- Purpose: hold the wearer's calf to the shank bar of a leg exoskeleton.
- Measure from the calf's centre, x outward and y forward. The knee axis is 236 above.
- Calf: about 110 mm across, plus 6 mm of foam, glued in last.
- Shank bar: upright, 22 wide fore and aft. Its inner face is at x 89 with its middle at y 14, and has M6 threads 22.5 above and below the centre.
- Strap: 25 x 1, round calf and shin, kept in place when open.
- Worst load: the wearer bends the knee against a latched strut. Its 52 N m push the calf with 220 N, fore and aft.
- Has to suit either leg when turned over.
- Sweat and wiping. 40 pieces a year.

220 N at 89 mm from the bar makes about 20 N m on the foot of this part. The foot is as wide as the bar, so the screws work on an 11 mm lever and see about 0.9 kN each. That calls for a deep stem, not a thin bracket.

I print shell and stem together in PA12. The shell is 128 across outside, 3 thick and 76 high, and wraps 185° round the back. The stem is 64 high and widens from 22 mm at the bar toward the shell. Two ribs carry the load on round the back. They swell from about 1 mm at the far side to 12 near the stem.

The strap lies in the gap between the ribs, then passes through a slot under the stem, and a keeper near the inner end holds it.

The M6 screws go in from the calf's side, through 13 mm counterbores that leave 21 mm of nylon to clamp. The foam then covers them.

CAD program (CadQuery, mm):

```python
"""Calf cuff."""

import math
import cadquery as cq

CLEAR = {2: 2.4, 2.5: 2.7, 3: 3.4, 4: 4.5, 5: 5.5, 6: 6.6, 8: 9}
LINK_W, LINK_D = 26, 22  # side to side, fore and aft
WEB_W = 25
WEB_T = 1
SHELL_T = 3
CALF_CUFF_AT = (-102, -14, -236)
CALF_CUFF_R = 64
CALF_CUFF_H = 76
CALF_CUFF_ARC = (205, 390)
STEM_H, CALF_SCREW, STEM_GRIP = 64, 22.5, 21
RIB_R, RIB_SHIFT, RIB_ANGLE, RIB_OPEN = 69, 7, 340, (226, 325)  # two ribs, above and below the strap, that swell toward the stem and join over it
MOUNT_H = 38


def polar(r, angle):
    return (r * math.cos(math.radians(angle)), r * math.sin(math.radians(angle)))


def arc_band(outer, thick, arc, half_height):
    inner, middle = outer - thick, (arc[0] + arc[1]) / 2
    return (
        cq.Workplane("XY")
        .moveTo(*polar(outer, arc[0]))
        .threePointArc(polar(outer, middle), polar(outer, arc[1]))
        .lineTo(*polar(inner, arc[1]))
        .threePointArc(polar(inner, middle), polar(inner, arc[0]))
        .close()
        .extrude(half_height, both=True)
    )


def cuff_shell(radius, height, arc):
    """A curved shell with round corners."""
    return arc_band(radius, SHELL_T, arc, height / 2).edges("%LINE and #Z").fillet(16)


def keeper(radius, angle):
    """A keeper for the strap."""
    return arc_band(radius + 3.6, 5, (angle - 3, angle + 3), MOUNT_H / 2 - 2)


def strap_way(radius, arc, high=WEB_T + 0.7):
    """Room for the strap, from 2 mm below the shell's outside; the shell fills the lower part."""
    return arc_band(radius + high, high + 2, arc, WEB_W / 2 + 0.7)


x, y = -LINK_W / 2 - CALF_CUFF_AT[0], -CALF_CUFF_AT[1]  # on the shank link's face
STEM_L = x - CALF_CUFF_R + 15

# the ribs, and the stem to the shank link
rib_sector = (
    cq.Workplane("XY")
    .polyline([(0, 0)] + [polar(4 * RIB_R, a) for a in (CALF_CUFF_ARC[0] + 16, 270, 330, CALF_CUFF_ARC[1] - 6)])
    .close()
    .extrude(STEM_H / 2, both=True)
)
stem = (
    cq.Workplane("XY")
    .polyline([(x, y - LINK_D / 2), (x, y + LINK_D / 2), (x - STEM_L, y + LINK_D / 2 - 3), (x - STEM_L, y - LINK_D - 6)])
    .close()
    .extrude(STEM_H / 2, both=True)
)
ribs = (
    cq.Workplane("XY")
    .center(*polar(RIB_SHIFT, RIB_ANGLE))
    .circle(RIB_R)
    .extrude(STEM_H / 2, both=True)
    .intersect(rib_sector)
    .union(stem)
    .cut(cq.Workplane("XY").circle(CALF_CUFF_R - 1).extrude(STEM_H / 2, both=True))
)

# the opening between the ribs starts inside the first keeper
rib_opening = strap_way(CALF_CUFF_R, (RIB_OPEN[0] - 3, RIB_OPEN[1]), RIB_R + RIB_SHIFT + 1 - CALF_CUFF_R)
cuff = (
    ribs.cut(rib_opening)
    .union(keeper(CALF_CUFF_R, CALF_CUFF_ARC[0] + 18))  # near the shell's inner end
    .union(keeper(CALF_CUFF_R, CALF_CUFF_ARC[1] - 50))
    .cut(strap_way(CALF_CUFF_R, CALF_CUFF_ARC))
    .union(cuff_shell(CALF_CUFF_R, CALF_CUFF_H, CALF_CUFF_ARC))
)

bolt_plane = cq.Plane(origin=(x - STEM_L, y, 0), xDir=(0, 1, 0), normal=(-1, 0, 0))
result = (
    cuff.copyWorkplane(cq.Workplane(bolt_plane))
    .pushPoints([(0, s * CALF_SCREW) for s in (1, -1)])
    .cboreHole(CLEAR[6], 13, STEM_L - STEM_GRIP)
)
```
